Two driven wheels move a small classroom car over mats and table tops, and each needs a tread that grips.

1. The rim is a plain plastic ring, 58.6 mm outside, 55 mm inside and 9 mm wide, centred on the wheel.
2. The axle runs 32 mm above the floor.
3. The wheel carries 2 N and pushes with up to 0.94 N, so it needs a friction coefficient near 0.5.
4. The car steers by turning its wheels at different speeds, so the tread also twists on the floor.
5. A fixed wall stands 12.4 mm inboard of the wheel's middle.
6. It must go on by hand, stay on without glue, and come off for replacement.

Yearly need: 20,000.

Natural rubber gives the grip and stretches enough to hold itself on. The groove is 57.4 mm across, 1.2 mm less than the rim, so the tyre sits about 2 % stretched. Lips on both sides reach in to 55 mm and cover the rim's edges, which keeps the tyre from walking off sideways. To fit it, a lip stretches from 55 to 58.6 mm, under 7 %, which hands can do.

The axle height sets the 64 mm outside diameter. At 16 mm wide the tyre stays 4.4 mm clear of the wall. The tread is crowned by about 1.5 mm, so it touches mainly at its middle and twists more easily in a turn.

It is pressed and cured in a mould that parts round the crown. The parting leaves a seam 0.5 mm wide and 0.1 mm high. The finished tyre is stretched off the core that forms its groove.

CAD program (CadQuery, mm):

```python
"""Tyre."""

import cadquery as cq

TYRE_D, TYRE_W, TYRE_CROWN, TYRE_EDGE = 64, 16, 1.6, 1.3
SEAM_W, SEAM_H = 0.5, 0.1  # the seam round the tyre's crown
RIM_D, RIM_BORE, RIM_W = 58.6, 55, 9
TYRE_STRETCH = 1.2  # the tyre's groove is this much smaller than the rim

half, shoulder, lip, groove = TYRE_W / 2, TYRE_D / 2 - TYRE_CROWN, RIM_BORE / 2, (RIM_D - TYRE_STRETCH) / 2
section = (
    cq.Sketch()
    .arc((shoulder, -half), (TYRE_D / 2 - SEAM_H, 0), (shoulder, half))
    .segment((lip, half))
    .segment((lip, RIM_W / 2))
    .segment((groove, RIM_W / 2))
    .segment((groove, -RIM_W / 2))
    .segment((lip, -RIM_W / 2))
    .segment((lip, -half))
    .close()
    .assemble()
    .vertices(">X")
    .fillet(TYRE_EDGE)
    .reset()
    .vertices("<X")
    .fillet(0.5)
    .reset()
)
seam = cq.Workplane("XY").circle(TYRE_D / 2).circle(TYRE_D / 2 - 1).extrude(SEAM_W / 2, both=True)
tyre = cq.Workplane("XZ").placeSketch(section).revolve(360, (0, 0, 0), (0, 1, 0)).union(seam)

result = tyre
```
